Two sheet-metal cheeks, 4 mm thick, hang from a carriage and hold a guide wheel between them. The wheel's flange runs along the rail and is pressed sideways with up to 43 N, so the cheeks need joining at one more place.

- The cheeks' inner faces are 108 mm apart.
- The joint is at a 5.5 mm hole in each cheek, 70 mm along and 83 mm above the wheel's axle.
- The wheel is 192 mm across its flange. Its axle can be set up to 9 mm higher.
- Outside the cheeks there is room for low screw heads only.
- Rain, dust and vibration.
- Each carriage has two such wheels and each vehicle two carriages; three vehicles are built a year.

The wheel's flange decides how thick the tie can be. With the axle at its highest, the hole is √(70² + 74²) = 101.9 mm from the wheel's centre, and the flange takes 96 mm of that. A 10 mm bar leaves 0.9 mm; a 12 mm bar would touch the flange.

It is a plain bar turned from 6061-T6, 108 mm long. Its square ends set the distance between the cheeks, and a screw from outside pulls each cheek against them. So the cheeks can neither spread nor close, and 43 N is a small load for such a bar.

Each end has an M5 thread, 11 mm deep. A 12 mm screw through the 4 mm cheek uses 8 mm of it and doesn't bottom. Round the thread there remains 2.5 mm of wall. Its end, less a 0.5 mm chamfer, is the seat against the cheek.

The part in FreeCAD (millimetres):

```python
"""Cheek tie."""

from math import radians, tan

import FreeCAD as App
import Part
from FreeCAD import Vector

HOUSING = (185, 116, 200)
HOUSING_T = 4
CHEEK_TIE_D = 10
THREAD = {3: 0.5, 4: 0.7, 5: 0.8, 6: 1, 8: 1.25, 10: 1.5, 12: 1.75, 16: 2}
BOTH = (-1, 1)


def hole(shape, d, at, way, depth):
    return shape.cut(Part.makeCylinder(d / 2, depth, at, way))


def drilled(shape, d, at, way, depth):
    """A blind hole that ends in the drill's point."""
    shape = hole(shape, d, at, way, depth)
    return shape.cut(Part.makeCone(d / 2, 0, d / 2 / tan(radians(59)), at + way * depth, way))


def tapped(shape, m, at, way, depth):
    """A blind thread, drilled three pitches deeper."""
    shape = hole(shape, m, at, way, depth)
    return drilled(shape, round(m - THREAD[m] + 0.01, 1), at, way, depth + 3 * THREAD[m])


HOUSING_INSIDE = HOUSING[1] - 2 * HOUSING_T
d = CHEEK_TIE_D
length = HOUSING_INSIDE
m = 5
edge = 0.5

axle = Part.makeCylinder(d / 2, length, Vector(0, 0, -length / 2))
axle = axle.makeChamfer(edge, [e for e in axle.Edges if isinstance(e.Curve, Part.Circle)])
for i in BOTH:
    axle = tapped(axle, m, Vector(0, 0, i * length / 2), Vector(0, 0, -i), 2 * m + 1)

result = axle.removeSplitter()
Part.show(result)
```
